- One of two sloping members that form the front gable of a small log-store roof.
- Datum: the apex. s runs down the slope at 37°, d is depth square to it.
- The opposite member has a 45 × 95 mm section, and the two must finish in one plane.
- A collar tie bears on the underside at d 95, with pilots for 6 mm screws at s 270 and 310.
- A wall plate behind takes a 6 mm screw at s 548 and a 10 mm dowel at s 578, both at d 54.
- A ridge bar behind takes a dowel 70 mm and a screw 93 mm plumb below the apex.
- Metal edging is held by 4.8 mm screws at s 600, d 28 and at 54 mm plumb below the apex.
- The eave must reach s 680 to 710.
- Snow and the roof's own weight bring about 200 N down on the peak, shared by the pair.
- Full weather; 800 a year.

Two members must cross at the peak and stay in one plane, so each is halved there: 22.5 mm is routed away over the 95 mm breadth of its partner. The upper end is cut parallel to the partner's top edge and stops 1 mm short of it, so that nothing stands proud under the metal.

The rafter is 45 × 95 mm pine, 695 mm long on its top edge. Holes of 6.5 mm run through the full depth for the tie's screws; a 6 × 140 screw then has 45 mm in the tie, over seven diameters.

At the eave a 10.1 mm hole takes the dowel that carries the load, and a 6.5 mm hole the screw that draws the joint tight. The eave screw hole is countersunk on both faces, and the edging's pilot there is drilled from both. One pattern therefore serves left and right, with one drill jig. The rafter is painted before assembly.

The model, in CadQuery:

```python
"""Front rafter."""

from math import cos, radians, sin, tan
import cadquery as cq

EASE = 2  # radius on the long edges of planed stock
PLAY = 1
PITCH, APEX = 37, 1798
SIN = sin(radians(PITCH))
COS = cos(radians(PITCH))
RAFTER_T, RAFTER_H, RAFTER_L = 45, 95, 696
LAP_SKEW = 90 - 2 * PITCH  # the rafters are halved together at the peak
LAP_COS, LAP_TAN = cos(radians(LAP_SKEW)), tan(radians(LAP_SKEW))
LAP_L = RAFTER_H / LAP_COS
TIE_SCREW_S = (270, 310)
RIDGE_SCREW_Z, PEAK_SCREW_Z = 1705, 1744
EAVE_SCREW_S, EAVE_DOWEL_S, EAVE_DEPTH, RIDGE_DOWEL_Z = 548, 578, 54, 1728  # gables to plates and ridge bar, under the trims
TRIM_SCREW_S, TRIM_SCREW_DEPTH = 600, 28
FRAME_SCREW = (6, 120)
TIE_SCREW = (6, 140)
TRIM_SCREW = (4.8, 38)
DOWEL = (10, 60)
GLUE = 0.1
PILOT = {4: 2.8, 4.8: 3.3, 5: 3.5, 6: 4}


def clearance(screw):
    """Hole diameter, countersink diameter and countersink angle for a screw."""
    return screw[0] + 0.5, 2 * screw[0], 90


def under_peak(z):
    return (APEX - z) * SIN, (z - APEX) * COS


# planed stock, its upper end cut parallel to the partner's top edge
rafter = (
    cq.Workplane("XZ")
    .polyline([(PLAY, 0), (RAFTER_L, 0), (RAFTER_L, -RAFTER_H), (PLAY - RAFTER_H * LAP_TAN, -RAFTER_H)])
    .close()
    .extrude(RAFTER_T / 2, both=True)
    .edges("|X")
    .fillet(EASE)
)

# half lap
lap = (
    cq.Workplane("XZ")
    .polyline([
        (LAP_L + RAFTER_H * LAP_TAN, RAFTER_H),
        (LAP_L - 2 * RAFTER_H * LAP_TAN, -2 * RAFTER_H),
        (-LAP_L, -2 * RAFTER_H),
        (-LAP_L, RAFTER_H),
    ])
    .close()
    .extrude(-RAFTER_T)
)
rafter = rafter.cut(lap)

# tie screws, from the top edge
rafter = (
    rafter.copyWorkplane(cq.Workplane("XY"))
    .pushPoints([(s, 0) for s in TIE_SCREW_S])
    .cskHole(*clearance(TIE_SCREW))
)

# frame screws, dowels and trim screws, from the front face
rafter = (
    rafter.copyWorkplane(cq.Workplane("XZ", origin=(0, -RAFTER_T / 2, 0)))
    .pushPoints([(EAVE_SCREW_S, -EAVE_DEPTH), under_peak(RIDGE_SCREW_Z)])
    .cskHole(*clearance(FRAME_SCREW))
    .pushPoints([(EAVE_DOWEL_S, -EAVE_DEPTH), under_peak(RIDGE_DOWEL_Z)])
    .hole(DOWEL[0] + GLUE)
    .pushPoints([(TRIM_SCREW_S, -TRIM_SCREW_DEPTH), under_peak(PEAK_SCREW_Z)])
    .hole(PILOT[TRIM_SCREW[0]])
)

# the eave screw hole is countersunk on the back face too
rafter = (
    rafter.copyWorkplane(cq.Workplane("ZX", origin=(0, RAFTER_T / 2, 0)))
    .pushPoints([(-EAVE_DEPTH, EAVE_SCREW_S)])
    .cskHole(*clearance(FRAME_SCREW), depth=RAFTER_T / 2)
)

result = rafter
```
